In the drive of a small massage robot, a belt brings the motor's power to a fixed 1.5 mm steel pin, and from there it must pass to a gear. This part turns on the pin and joins the two. Heights count from the shoulder at the pin's foot. The belt, 1 mm square rubber, runs at 1.7 mm and comes from a pulley of 5.8 mm pitch diameter; a reduction of 2.5 to 3 is wanted. The gear has 34 teeth of module 0.5, lies between 3.4 and 5.4 mm, and its axis is 10.88 mm away; it should turn 3.8 times slower than this part. Another gear starts at 5.8 mm on the same pin, and a wall stands 8.9 mm from the pin's axis. The torque reaches 4 mN m, both ways, at about 900 rpm. Yearly need: 40,000.

One acetal moulding does both jobs, so no joint has to carry the torque. Acetal also runs well on a greased steel pin, in a 1.6 mm bore.

A pitch diameter of 15.8 mm gives 2.7 to 1, and the rim at 17 mm across clears the wall by 0.4 mm. Nine teeth against 34 give the 3.8. So few teeth would be undercut, so their profile is shifted outward by 0.3 module, which suits the 10.88 mm centres. The tooth load is 4 / 2.25 = 1.8 N.

The pulley is 3 mm wide and the pinion stands 2.4 mm above it, 5.4 mm in all. That covers the gear's full face and leaves 0.4 mm of end play in the 5.8 mm available. A ring-shaped pocket, 1.5 mm deep, in the back keeps the hub, the web and the rim under the groove near 1.5 mm thick, so the groove stays round as the part cools.

The part in build123d (millimetres):

```python
"""Pulley gear. z = 0 is the pulley's back, which runs 0.2 above the shoulder at the pin's foot; PULLEY_AT and the levels count from a plane 13.9 below that shoulder."""

import functools
import math
from build123d import *

DRAFT = 0.6
MODULE = 0.5
PINION_TEETH = 9
PINION_SHIFT = 0.3
BACKLASH = 0.1
LEVEL = 2.4
END_PLAY = 0.2
PIN_D = 1.5
PIN_RUN = 0.1
BELT = 1.0
BIG_PULLEY = 15.8
PULLEY_W = 3.0
PULLEY_POCKET = 1.5


def polar(r, degrees, centre=(0, 0)):
    return centre[0] + r * math.cos(math.radians(degrees)), centre[1] + r * math.sin(math.radians(degrees))


PULLEY_AT = 14.1
FIRST_LEVEL = 17.3
LEVELS = [FIRST_LEVEL + k * LEVEL for k in range(3)]
UP = (Align.CENTER, Align.CENTER, Align.MIN)


def boss(at, d, root, tip, draft=1.0, mode=Mode.ADD):
    """A round boss or hole along z, d across at its tip and wider by the draft toward its root."""
    wide = d / 2 + abs(tip - root) * math.tan(math.radians(draft))
    with Locations((*at, min(root, tip))):
        if draft:
            Cone(*((wide, d / 2) if tip > root else (d / 2, wide)), abs(tip - root), align=UP, mode=mode)
        else:
            Cylinder(d / 2, abs(tip - root), align=UP, mode=mode)


def hole(at, d, mouth, end, lead=0.0):
    """A cored hole along z, with a lead-in at its mouth."""
    way = math.copysign(1, end - mouth)
    boss(at, d, mouth, end, 0, Mode.SUBTRACT)
    if lead:
        boss(at, d - 0.2, mouth, mouth + way * (lead + 0.1), 45, Mode.SUBTRACT)


def drafted(outline, root, tip, draft=DRAFT, mode=Mode.ADD, radius=0.0):
    """Extrudes an outline from the level root to the level tip, narrowing by the draft; the radius rounds the tip's edges."""
    with BuildPart() as upright:
        extrude(outline, amount=abs(tip - root), taper=draft)
        if radius:
            fillet(upright.faces().sort_by(Axis.Z)[-1].edges(), radius)
    solid = upright.part if tip > root else upright.part.mirror(Plane.XY)
    add(solid.translate((0, 0, root)), mode=mode)


def turned(profile, mode=Mode.ADD):
    """Revolves the (radius, z) corners about z."""
    with BuildSketch(Plane.XZ) as section:
        Polygon(*profile, align=None)
    revolve(section.sketch, Axis.Z, mode=mode)


@functools.cache
def teeth(count, shift=0.0):
    """A spur gear's outline, 20 degrees pressure angle, with a tooth on +x."""
    pitch, pressure = MODULE * count / 2, math.radians(20)
    base, root, tip = pitch * math.cos(pressure), pitch - MODULE * (1.25 - shift), pitch + MODULE * (1 + shift)
    involute = lambda a: math.tan(a) - a
    thick = MODULE * (math.pi / 2 + 2 * shift * math.tan(pressure)) - (0 if shift else BACKLASH)
    half = lambda r: math.degrees(thick / 2 / pitch + involute(pressure) - involute(math.acos(min(base / r, 1))))
    foot = root if base - root < 0.2 else base
    with BuildSketch() as outline:
        with BuildLine():
            for k in range(count):
                a = k * 360 / count
                for s in (-1, 1):
                    ThreePointArc(*[polar(r, a + s * half(r)) for r in (foot, foot + 0.45 * (tip - foot), tip)])
                    if foot > root:
                        Line(polar(root, a + s * half(root)), polar(foot, a + s * half(foot)))
                Line(polar(tip, a - half(tip)), polar(tip, a + half(tip)))
                Line(polar(root, a + half(root)), polar(root, a + 360 / count - half(root)))
        make_face()
    return outline.sketch


def toothed(count, bottom, top):
    drafted(teeth(count, PINION_SHIFT if count == PINION_TEETH else 0.0), bottom, top, 0)


def pulley(pitch_d):
    floor, rim, middle = (pitch_d - BELT) / 2, (pitch_d + BELT) / 2 + 0.1, PULLEY_W / 2
    turned([(0, 0), (rim, 0), (rim, middle - 0.7), (floor, middle - 0.55), (floor, middle + 0.55), (rim, middle + 0.7), (rim, PULLEY_W), (0, PULLEY_W)])


top = LEVELS[1] - END_PLAY - PULLEY_AT
with BuildPart() as wheel:
    pulley(BIG_PULLEY)
    turned([(2.2, 0), (BIG_PULLEY / 2 - 1.9, 0), (BIG_PULLEY / 2 - 2.1, PULLEY_POCKET), (2.4, PULLEY_POCKET)], Mode.SUBTRACT)
    toothed(PINION_TEETH, PULLEY_W, top)
    hole((0, 0), PIN_D + PIN_RUN, 0, top, 0.2)

result = wheel.part
```
